Gas leaving the bladed part of a vacuum pump, at up to 4 mbar, has to be dragged downward along a smooth spinning drum. You design the fixed wall round that drum.

Zero is the top of the squeezed rubber ring, 113 bore and 2.5 cord, on which this part rests; up is positive, in mm. The drum is 88 across, from -6.5 to 33.5, and turns clockwise seen from above at 60,000 rpm. It grows 0.19 a side when fast and hot. Above it a blade row, 110 across, spins from 33.5 to 36.5.

The part slides into a casing of 120 bore. Below zero it may fill a trough 100 across and 8.5 deep. At 37.5 it carries a sheet-metal ring, 117 across, and a spacer whose skirt (bore 117.3) hangs down to 36.5. The stack above presses on it. Yearly need: 1,500.

Pumping here comes from grooves that the drum wipes across, so the gap over their lands matters most. The bore is 88.9 mm: 0.45 mm a side at rest, about 0.26 once the drum has grown.

There are 24 grooves, 2 mm deep and 3 mm wide along the axis, with a lead of 96 mm. That leaves 1 mm lands. They are right-handed, so a drum turning clockwise from above carries the gas down. Both groove ends are open, which lets a lathe tool chase them and run out freely.

I turn the part from 6061 tube. The lower 8 mm is 99.5 mm across and drops into the trough, giving more groove length without more height. The step above it rests on the rubber ring. The upper body, 119.96 mm, is centred by the casing.

At 32 the bore widens to 111.2 mm and clears the blade tips by 0.6 mm. A 117.1 mm register at the top centres the spacer's skirt.

CAD program (CadQuery, mm):

```python
"""Outer drag stator. Its foot is at z = 0, so the brief's zero, the top of the rubber ring, is at z = 8."""

import cadquery as cq

BREAK = 0.3
SLIP = 0.04
BORE_D = 120
DECK_Z = 55
STACK_FLOAT = 0.5
STACK_Z, SPIGOT_D = DECK_Z + STACK_FLOAT, BORE_D - SLIP
ROTOR_Z = 84
LOWER_STAGES, LOWER_FOOT, LOWER_PITCH = 5, 5, 7
ROWS = (  # foot, height, root diameter, blades, blade angle
    *[(LOWER_FOOT + k * LOWER_PITCH, 3, 82 if k else 89, 40, 22) for k in range(LOWER_STAGES)],
    (40, 4, 76, 32, 24), (50, 4, 66, 28, 24),  # denser toward the outlet
    (60, 13, 56, 12, 35))
DRUM_D = 88
OUTER_GAP = 0.45
STARTS = 24
DRAG_LEAD = 96
GROOVE_W = 3
OUTER_GROOVE = 2
OUTER_DRAG_H = 40
TROUGH_D = 100
TROUGH_DEPTH = 8
TROUGH_PLAY = 0.5
OUTER_DRAG_BORE = DRUM_D + 2 * OUTER_GAP
ROW_GAP = 1
SHROUD_D = 111.2
REGISTER_D = 117.1
REGISTER_H = 1.3
STATOR_SEATS = [ROTOR_Z + foot + height + ROW_GAP for foot, height, *_ in ROWS[:-1]]
OUTER_DRAG_TOP = STATOR_SEATS[0] - STACK_Z + TROUGH_DEPTH

trough_r = (TROUGH_D - TROUGH_PLAY) / 2
spigot_r = SPIGOT_D / 2
register_z = OUTER_DRAG_TOP - REGISTER_H
OUTER_DRAG = [
    (trough_r - BREAK, 0), (trough_r, BREAK), (trough_r, TROUGH_DEPTH),
    (spigot_r - BREAK, TROUGH_DEPTH), (spigot_r, TROUGH_DEPTH + BREAK),
    (spigot_r, register_z - BREAK), (spigot_r - BREAK, register_z),
    (REGISTER_D / 2, register_z), (REGISTER_D / 2, OUTER_DRAG_TOP),
    (SHROUD_D / 2, OUTER_DRAG_TOP), (SHROUD_D / 2, OUTER_DRAG_H),
    (OUTER_DRAG_BORE / 2, OUTER_DRAG_H), (OUTER_DRAG_BORE / 2, 0)]


def drag_groove(d, depth, height):
    """One helical channel, as deep on both sides of diameter d."""
    helix = cq.Wire.makeHelix(DRAG_LEAD, height + 2 * GROOVE_W, d / 2, center=cq.Vector(0, 0, -GROOVE_W))
    return (
        cq.Workplane("XZ")
        .center(d / 2, -GROOVE_W)
        .rect(2 * depth, GROOVE_W)
        .sweep(cq.Workplane(obj=helix), isFrenet=True)
    )


stator = cq.Workplane("XZ").polyline(OUTER_DRAG).close().revolve(360, (0, 0, 0), (0, 1, 0))

groove = drag_groove(OUTER_DRAG_BORE, OUTER_GROOVE, OUTER_DRAG_H)
for i in range(STARTS):
    stator = stator.cut(groove.rotate((0, 0, 0), (0, 0, 1), i * 360 / STARTS))

result = stator
```
